- Carries the electrical gear in the control cabinet of a pallet changer. It is fitted out on the bench and then put in through the cabinet's front.
- Datum: the plate's centre. X runs along the cabinet and Y up.
- Cabinet: the front opening is 532 x 312. Four bosses with M6 threads stand at x ±230, y ±135, 14.5 above the cabinet's back.
- Two mounting rails, each 460 long, lie along X at y 50 and y -85. Each has M5 screws at x ±215.
- Gear and rails weigh about 4 kg.
- The plate needs its own earth point, M6, within reach of the lower rail's right end.
- Indoors, in an IP54 enclosure. 40 a year.

The plate must pass a 532 x 312 opening with its gear on, so it is 490 x 300: 6 mm free at top and bottom, 21 at the sides. Its corners are rounded by 5.

It is laser-cut from 2.5 mm galvanised sheet. That is stiff enough for 4 kg on four bosses, and the bare zinc gives earth contact without masking or painting.

A 2.5 mm sheet is too thin for good M5 threads, so the rails' four holes are 6.4 mm, for self-clinching nuts. With nuts in place, the rails can be screwed on from the front alone. The four corner holes are 7.5 mm for M6, which takes up the bosses' tolerance.

A 6 mm hole at x 205, y -45 takes a clinched earth stud. It lies between the two rails at their right end, where a lead from the lower rail is short and a spanner has room.

The model, in build123d:

```python
"""Gear plate."""

from build123d import *

def grid(xs, ys):
    return [(x, y) for y in ys for x in xs]


def pair(middle, spacing):
    return [middle - spacing / 2, middle + spacing / 2]


CLINCH = {5: (6.4, 8.7, 2), 6: (8.7, 11, 4)}  # self-clinching nuts: hole, body, height
PANEL_HOLE = 7.5
GEAR_PLATE = (490, 300)
GEAR_PLATE_T = 2.5
GEAR_PLATE_SCREWS = grid(pair(0, 460), pair(0, 270))
DIN_Y = [50, -85]
DIN_SCREWS = pair(0, 430)
EARTH_STUD_D = 6
PLATE_EARTH = (205, -45)


def holes(places, d, top, depth=None, plane=Plane.XY):
    """Holes from the face at height top; right through the piece if no depth is given."""
    with Locations(plane.offset(top)), Locations(*places):
        Hole(d / 2, depth) if depth is None else Cylinder(d / 2, depth, align=(Align.CENTER, Align.CENTER, Align.MAX), mode=Mode.SUBTRACT)


GEAR_PLATE_NUTS = grid(DIN_SCREWS, DIN_Y)

with BuildPart() as part:
    with BuildSketch():
        RectangleRounded(*GEAR_PLATE, 5)
    extrude(amount=GEAR_PLATE_T)
    holes(GEAR_PLATE_SCREWS, PANEL_HOLE, GEAR_PLATE_T)
    holes(GEAR_PLATE_NUTS, CLINCH[5][0], GEAR_PLATE_T)
    holes([PLATE_EARTH], EARTH_STUD_D, GEAR_PLATE_T)

result = part.part
```
